- The bar by which a cleaner walks a floor scrubber. 200 a year.
- Datum: the lower bolt on each flank, 865 mm above the floor. The flanks are 544 mm apart.
- Four M8 bolts, two a side. The upper ones are 85 mm from the lower, on a line that leans back 20° from upright. Saddle washers keep 3 mm between handle and flank.
- Bought parts on the bar: a drive control 64 mm wide in the middle and a 180 mm grip on each side. All fit round bar of 28 mm.
- The control's 5 mm lead should run out of sight and come out near the console, inside the right leg, through a rubber bush that fits an 8 mm hole.
- Height of the bar 1,000 to 1,250 mm above the floor, at least 250 mm behind the datum.
- 400 N at the bar, pushed, pulled or leaned on. Wet hands, detergent.

The grips fix the diameter at 28 mm, and the hidden lead asks for a tube. I take stainless 304 with a 1.5 mm wall, bent over a mandrel and polished, since hands would wear a coating through.

One tube makes the whole loop. Each leg rises along the bolts' line, then bends back to 27° above level, which puts the bar 1,155 mm high and 310 mm behind the datum. All four bends have a radius of 60 mm. The bar keeps 458 mm of straight tube, and control and grips take 428.

At worst, 400 N acts square to the 351 mm between upper bolts and bar. Shared evenly, that gives 70 N m a leg and 89 MPa. One hand near the end of the bar puts most of it on the nearer leg; even all of it, 140 N m and 179 MPa, stays below the 205 MPa at which 304 yields. The 8.5 mm bolt holes go through from side to side, on the neutral axis of that bending. Tightened on the bare tube, the bolts would crush it, so a separate aluminium bar of 24.6 mm, drilled to match, goes 155 mm up each leg from the foot, past both bolts.

Two 8 mm holes let the lead in under the control and out on the leg's inner side, past the bend.

CAD program (build123d, mm):

```python
"""Handle. The origin is on the floor under the scrubber's drive axle, midway between the flanks; x points to the rear and z up. The lower bolts are at x = 609, z = 865."""

import math
from build123d import *

SIDES = (-1, 1)  # left, right


def polar(start, length, angle):
    return start[0] + length * math.cos(math.radians(angle)), start[1] + length * math.sin(math.radians(angle))


BODY_HALF = 296
SCOOP_DEPTH = 12
WAIST_HALF = BODY_HALF - SCOOP_DEPTH
TAIL_HALF = WAIST_HALF - SCOOP_DEPTH
HANDLE_D, HANDLE_WALL, HANDLE_R = 28, 1.5, 60
HANDLE_FOOT, HANDLE_RISE, HANDLE_LEG, HANDLE_REACH, HANDLE_ARM = (592, 818), 70, 222, 27, 282
HANDLE_HOLES = (50, 135)
SADDLE_T = 3
HANDLE_Y = TAIL_HALF + SADDLE_T + HANDLE_D / 2
HANDLE_LEAD, HANDLE_LEAD_D = 45, 8  # the control's lead runs in the tube and leaves it so far behind the bend


def facing(point, way, x_dir=None):
    """The place at point whose z axis points that way."""
    return Plane(origin=point, z_dir=way, x_dir=x_dir).location


def flank(spot, y):
    """The place at (x, z) and y whose z axis points out to that side."""
    return facing((spot[0], y, spot[1]), (0, math.copysign(1, y), 0), (1, 0, 0))


def bent_path(corners, radius):
    """The centre line of a rod, tube or hose that is bent at each corner."""
    points, edges = [Vector(c) for c in corners], []
    at = points[0]
    for a, b, c in zip(points, points[1:], points[2:]):
        u, v = (b - a).normalized(), (c - b).normalized()
        reach = radius * math.tan(math.radians(u.get_angle(v)) / 2)
        edges += [Edge.make_line(at, b - u * reach), Edge.make_tangent_arc(b - u * reach, u, at := b + v * reach)]
    return Wire(edges + [Edge.make_line(at, points[-1])])


def across(place):
    return place[0], 0, place[1]


FLIP = Rot(180, 0, 0)
HANDLE_BOLTS = [polar(HANDLE_FOOT, s, HANDLE_RISE) for s in HANDLE_HOLES]
HANDLE_BEND = polar(HANDLE_FOOT, HANDLE_LEG, HANDLE_RISE)
HANDLE_TIP = polar(HANDLE_BEND, HANDLE_ARM, HANDLE_REACH)
HANDLE_CORNERS = [(x, side * HANDLE_Y, z) for side in SIDES for x, z in (HANDLE_FOOT, HANDLE_BEND, HANDLE_TIP)[::-side]]
POD = facing(across(HANDLE_TIP), across(polar((0, 0), 1, HANDLE_REACH + 90)), (0, 1, 0))  # x runs along the crossbar, and y forward
HANDLE_EXIT = flank(polar(HANDLE_BEND, HANDLE_LEAD, HANDLE_REACH), HANDLE_Y) * FLIP * Pos(0, 0, HANDLE_D / 2)
HANDLE_WAYS = [(place, HANDLE_LEAD_D, 6) for place in (POD * Pos(0, 0, HANDLE_D / 2), HANDLE_EXIT)]


def drills(holes):
    """The room that each hole takes, from a little above its face."""
    return [place * Solid.make_cylinder(d / 2, depth + 4, Plane((0, 0, -depth))) for place, d, depth in holes]


with BuildPart() as handle:
    path = bent_path(HANDLE_CORNERS, HANDLE_R)
    with BuildSketch(Plane(path @ 0, z_dir=path % 0)):
        Circle(HANDLE_D / 2)
        Circle(HANDLE_D / 2 - HANDLE_WALL, mode=Mode.SUBTRACT)
    sweep(path=path)
    with Locations(*[flank(bolt, side * HANDLE_Y) for bolt in HANDLE_BOLTS for side in SIDES]):
        Cylinder(4.25, HANDLE_D + 2, mode=Mode.SUBTRACT)
    add(drills(HANDLE_WAYS), mode=Mode.SUBTRACT)

result = handle.part
```
